A phone clip has to stand above a camera plate and roll about a level axis. This bracket joins the two. Datum: the roll axis, with y 0 at the camera screw's centre line; the clip faces +y. Sizes in mm.

- Plate: ribbed rubber pads, 62.5 below the axis, with a 1/4-20 screw standing 4.5 above them. The joint is remade often.
- Clip: a 10 pivot pointing backward. A nylon friction washer, 20 across, lies between clip and bracket and needs a flat face at y -13.4.
- Lock: a steel washer, 16 across and 1.5 thick, must bear 2.3 behind that face; a knob 19 across pulls it forward with about 250 N.
- Phone: hangs from y 0 to 11. Stood upright it reaches down to 54 below the axis.
- Load: 20 N fore or aft at the axis, if the tilt drive pushes the phone against something.
- Indoors; 20,000 a year.

The bracket is an L: an upright behind the phone and a foot under it. Bending of the upright governs, so I mould it in PA6-GF30.

The upright is 30 mm wide. It is 3.5 mm thick near the pivot and flares backward to 9.1 mm at the heel, as the moment grows. Pockets open to the front keep its walls at 2.3 mm, with a rib in the middle. About 30 mm below the axis, 20 N gives 600 N mm on some 34 mm³, or 18 MPa, which the material carries easily.

The foot is 7.8 mm high, so its top is 54.7 mm below the axis, just under an upright phone. It is cored from below round a 13 mm boss. An 8 mm hole there takes a brass 1/4-20 insert, since a plastic thread would wear.

The pivot hole is 10.25 mm. Behind it, a 16.4 mm recess seats the steel washer 2.3 mm from the front face. A slide forms the foot's underside.

CAD program (build123d, mm):

```python
"""Clip bracket."""

import math
from build123d import *

ROLL_Z = 192.5
DRAFT = 1
INSIDE_R, SMALL_R = 1.2, 0.6  # inside corners of the mouldings: of walls, and of thin walls and ribs
CRADLE_TOP = 108.5
CLAMP_FLOOR = 10
PLATE_Z = CRADLE_TOP + CLAMP_FLOOR
PLATE_H = 10.5
GRIP_PAD, GRIP_RECESS = (20, 9, 1.5), 0.5
PLATE_TOP = PLATE_Z + PLATE_H
BRACKET_Z = PLATE_TOP + GRIP_PAD[2] - GRIP_RECESS
BRACKET_W, BRACKET_Y, BRACKET_T, HEEL_Y, BRACKET_FOOT, BRACKET_TOP = 30, -13.4, 3.5, -22.5, 7.8, 12.5
PIVOT_D = 10
INSERT_D = 8
INSERT_L = 6
KEYED_WASHER = (16, 1.5)
KEYED_Y = BRACKET_Y - BRACKET_T + 1.2  # the floor of its recess
ADD, CUT, KEEP = Mode.ADD, Mode.SUBTRACT, Mode.INTERSECT
WAY = {"X": Vector(1, 0, 0), "Y": Vector(0, 1, 0), "Z": Vector(0, 0, 1)}


def rise(length, angle):
    return length * math.tan(math.radians(angle))


def both(half):
    return (-half, half)


def across(axis, at):
    """The sketch plane square to an axis: (y, z) across X, (x, z) across Y, (x, y) across Z."""
    return {"X": Plane.YZ.offset(at), "Y": Plane.XZ.offset(-at), "Z": Plane.XY.offset(at)}[axis]


def outline(points):
    """A polygon; a third number rounds that corner."""
    if sum(a[0] * b[1] - b[0] * a[1] for a, b in zip(points, [*points[1:], points[0]])) < 0:
        points = points[::-1]
    with BuildSketch() as sketch:
        with BuildLine():
            Polyline(*[p[:2] for p in points], close=True)
        make_face()
        for radius in {p[2] for p in points if len(p) > 2 and p[2]}:
            corners = [Vector(*p[:2]) for p in points if p[2:] == (radius,)]
            fillet([v for v in sketch.vertices() if any((Vector(v) - c).length < 1e-6 for c in corners)], radius)
    return sketch.sketch


def mirrored(half):
    """The whole outline from its right half."""
    return [*half, *[(-p[0], *p[1:]) for p in reversed(half)]]


def prism(axis, points, start, end, draft=0, mode=ADD):
    """An outline extruded along an axis; it narrows from start by the draft."""
    extrude(across(axis, start) * outline(points), abs(end - start), WAY[axis] * math.copysign(1, end - start), taper=draft, mode=mode)


def slab(axis, u, v, start, end, radius=0, draft=0, mode=ADD):
    prism(axis, [(u[0], v[0], radius), (u[1], v[0], radius), (u[1], v[1], radius), (u[0], v[1], radius)], start, end, draft, mode)


def rod(axis, d, start, end, at=((0, 0),), draft=0, mode=ADD):
    """Round bosses or holes along an axis, d across at start."""
    length, base = abs(end - start), (Align.CENTER, Align.CENTER, Align.MIN)
    with Locations(*[Plane(across(axis, start).from_local_coords(p), z_dir=WAY[axis] * (end - start)) for p in at]):
        if draft:
            Cone(d / 2, d / 2 - rise(length, draft), length, align=base, mode=mode)
        else:
            Cylinder(d / 2, length, align=base, mode=mode)


def hole(axis, d, start, end, at=((0, 0),), draft=0):
    rod(axis, d, start, end, at, draft, CUT)


def bracket_side(inset):
    """The upright's side view: thin at the pivot, flaring to a chamfered heel."""
    foot, back, heel = BRACKET_Z - ROLL_Z, BRACKET_Y - BRACKET_T + inset, HEEL_Y + inset
    with BuildSketch(across("X", -BRACKET_W)) as side:
        with BuildLine():
            Polyline((back, -12), (back, BRACKET_W), (0, BRACKET_W), (0, foot), (heel + 2.5, foot), (heel, foot + 6), (heel, foot + 13))
            TangentArc((back, -12), (heel, foot + 13), tangent=(0, -1))
        make_face()
    extrude(side.sketch, 2 * BRACKET_W, WAY["X"], mode=KEEP)


half, foot = BRACKET_W / 2, BRACKET_Z - ROLL_Z
top = foot + BRACKET_FOOT
with BuildPart() as bracket:
    prism("Y", mirrored([(half, foot - 2), (half, BRACKET_TOP, half - 0.1)]), BRACKET_Y, HEEL_Y - 1, DRAFT)
    bracket_side(0)
    fillet([e for e in bracket.edges() if e.bounding_box().max.Y < BRACKET_Y - 1 and e.center().Z > foot + 1 and (abs(e.center().X) > 1 or e.center().Z > 0)], 0.8)
    with BuildPart():
        prism("Z", mirrored([(half, BRACKET_Y), (half - 0.25, half, half - 0.5)]), foot, top + 4)
        prism("X", [(BRACKET_Y, foot), (half + 1, foot), (half + 1, top - 0.25), (BRACKET_Y + 2.2, top, 1.5), (BRACKET_Y, top + 2.2)], -BRACKET_W, BRACKET_W, mode=KEEP)
    with BuildPart(mode=CUT) as pockets:  # behind the clip
        for side in (-1, 1):
            slab("Y", (side * 0.8, side * (half - 2.3)), (top + 3, -22), BRACKET_Y, HEEL_Y, INSIDE_R + 0.2, DRAFT)
        bracket_side(2.3)
        fillet([e for e in pockets.edges() if e.bounding_box().max.Y < BRACKET_Y - 1], INSIDE_R)
    with BuildPart(mode=CUT) as pockets:  # under the foot
        prism("Z", mirrored([(half - 2.3, HEEL_Y + 3.8, INSIDE_R + 0.3), (half - 2.5, half - 2.3, half - 2.8)]), foot, top - 2.3, DRAFT)
        hole("Z", INSERT_D + 5, foot, top, draft=-DRAFT)
        slab("Z", both(half), both(0.8), foot, top, draft=-DRAFT, mode=CUT)
        slab("Z", both(0.8), (HEEL_Y, half), foot, top + 1, draft=-DRAFT, mode=CUT)
        fillet(pockets.edges().group_by(Axis.Z)[-1], INSIDE_R)
        for side in (-1, 1):  # they reach higher in the heel
            with BuildPart() as heel:
                slab("Z", (side * 0.9, side * (half - 2.5)), (HEEL_Y + 3.9, BRACKET_Y - 1.8), foot, top + 0.9, draft=DRAFT)
                fillet([e for e in heel.edges() if e.center().Z > foot + 1], SMALL_R)
    hole("Z", INSERT_D, foot, foot + INSERT_L + 0.2)
    hole("Y", PIVOT_D + 0.25, BRACKET_Y, HEEL_Y)
    hole("Y", KEYED_WASHER[0] + 0.4, KEYED_Y, HEEL_Y)

result = bracket.part
```
